Design the rotor that joins a feed nut to its belt pulley in a spread dispenser; 300 a year. Distances run rearward from the face on which the nut's flange seats.

- Nut: body 23.96 mm across and 24 mm long; flange 52 mm across, with four screw holes for M4 on a 43 mm circle.
- Screw: 16 mm across, slides through the whole rotor and runs in grease, which needs a store.
- Bearings: two, 30 mm bore, 16 mm wide each, from 10 to 42 mm. Ahead of them the surrounding bore is 62 mm, and a circlip DIN 472 62 x 2 stands still in it from 8 to 10 mm; the rotor's flange must end ahead of that.
- Pulley: 30 mm bore, from 42 to 64.5 mm, driven by a key 8 x 7 x 18 mm centred at 52.5 mm.
- Lock nut: M30 x 1.5, 10.7 mm long, bears on the pulley and clamps the bearings.
- Load at a stall: 11.5 kN from the nut, rearward when feeding and forward at the home stop, and 20 N m.

Everything here is round about one axis, so the hub is turned from stainless 303 bar, with only the keyway milled and four holes tapped.

The nut's flange presses on the hub's 52 mm flange, so the feed thrust does not load the four M4 screws; at the home stop they take 11.5 / 4 = 2.9 kN each. The feed thrust passes through a 37 mm shoulder at 10 mm into the first inner ring. One seat of 30.01 mm carries both bearings and the pulley, and a single lock nut clamps the whole stack. The thread starts behind a relief of 27.6 x 3 mm, which lies partly under the nut, so that the nut reaches the pulley before the thread ends.

The bore is 24 mm for the nut and 18 mm behind it. That leaves 1 mm round the screw as the grease store. The keyway is 4 mm deep, with 2 mm of wall under it. At 20 N m the key pushes on the keyway's side, 13 mm from the axis, with 20 / 0.013 = 1.5 kN, about 44 MPa on its straight 10 x 3.5 mm.

The part in build123d (millimetres):

```python
"""Hub."""

import math
from build123d import *

STROKE = 160
CAP_Y = -148
END_GAP = 1
PISTON_T = 12
PUSHER_T = 12
WASHER_T = 3
PISTON_Y = CAP_Y + END_GAP + STROKE
PUSHER_Y = PISTON_Y + PISTON_T
SCREW_Y = PUSHER_Y + PUSHER_T
ROD_Y = SCREW_Y + WASHER_T
BULKHEAD_Y = ROD_Y + 1
BULKHEAD_T = 12
BULKHEAD_REAR = BULKHEAD_Y + BULKHEAD_T
BEARING_Y = BULKHEAD_REAR + 3
BEARING_BORE = 30
HUB_Y = 46
HUB_L = 77
NUT_D = 24
NUT_L = 24
NUT_FLANGE_D = 52
NUT_PCD = 43
KEY_Y, KEY_W, KEY_H, KEY_L, KEY_DEPTH = 98.5, 8, 7, 18, 4  # DIN 6885 A
BELT_Y = 102
BELT_W = 15
PULLEY_W = BELT_W + 2
UP = (0, 0, 1)
RIGHT = (1, 0, 0)


def circle_of(d, count, start=0):
    return [(d / 2 * math.cos(a), d / 2 * math.sin(a)) for a in (math.radians(start + 360 * k / count) for k in range(count))]


def shape(*corners):
    """A flat polygon; a third number rounds its corner."""
    face = Face(Wire.make_polygon([c[:2] for c in corners]))
    for x, y, radius in (c for c in corners if len(c) > 2):
        face = face.fillet_2d(radius, [face.vertices().sort_by_distance((x, y, 0))[0]])
    return face if face.normal_at().Z > 0 else -face


def section(*corners):
    """Half the section of a turned piece, as (radius, z), from corners (diameter, z); a third number chamfers the corner."""
    points, out = [Vector(c[0] / 2, c[1]) for c in corners], []
    for k, (corner, p) in enumerate(zip(corners, points)):
        out += [p + (q - p).normalized() * corner[2] for q in (points[k - 1], points[(k + 1) % len(points)])] if len(corner) > 2 else [p]
    return [(round(p.X, 4), round(p.Y, 4)) for p in out]


def turned(half):
    with BuildPart() as blank:
        with BuildSketch(Plane.XZ):
            add(shape(*half))
        revolve(axis=Axis.Z)
    return blank.part


NUT_SCREWS = circle_of(NUT_PCD, 4, 45)
HUB_SEAT, HUB_THREAD = BEARING_Y - HUB_Y, BELT_Y + PULLEY_W / 2 + 1 - HUB_Y
HUB_BORE, HUB_FLANGE_T, HUB_RELIEF = 18, 7, (27.6, 3)  # the bore holds the thread's store of grease
HUB = section((NUT_D, 0, 0.5), (NUT_FLANGE_D, 0, 0.5), (NUT_FLANGE_D, HUB_FLANGE_T, 0.5), (37, HUB_FLANGE_T), (37, HUB_SEAT), (BEARING_BORE + 0.01, HUB_SEAT),
              *[(d, HUB_THREAD - HUB_RELIEF[1]) for d in (BEARING_BORE + 0.01, HUB_RELIEF[0])], (HUB_RELIEF[0], HUB_THREAD),
              (BEARING_BORE, HUB_THREAD), (BEARING_BORE, HUB_L, 1), (HUB_BORE, HUB_L, 0.5), (HUB_BORE, NUT_L + 0.5), (NUT_D, NUT_L + 0.5))  # k6 seat; thread M30 x 1.5

with BuildPart() as hub:
    add(turned(HUB))
    with Locations(*[(x, y, HUB_FLANGE_T) for x, y in NUT_SCREWS]):
        Hole(4 / 2, HUB_FLANGE_T)
    with BuildSketch(Plane((BEARING_BORE / 2 - KEY_DEPTH, 0, KEY_Y - HUB_Y), x_dir=UP, z_dir=RIGHT)):
        SlotOverall(KEY_L + 0.2, KEY_W)
    extrude(amount=KEY_H, mode=Mode.SUBTRACT)

result = hub.part
```
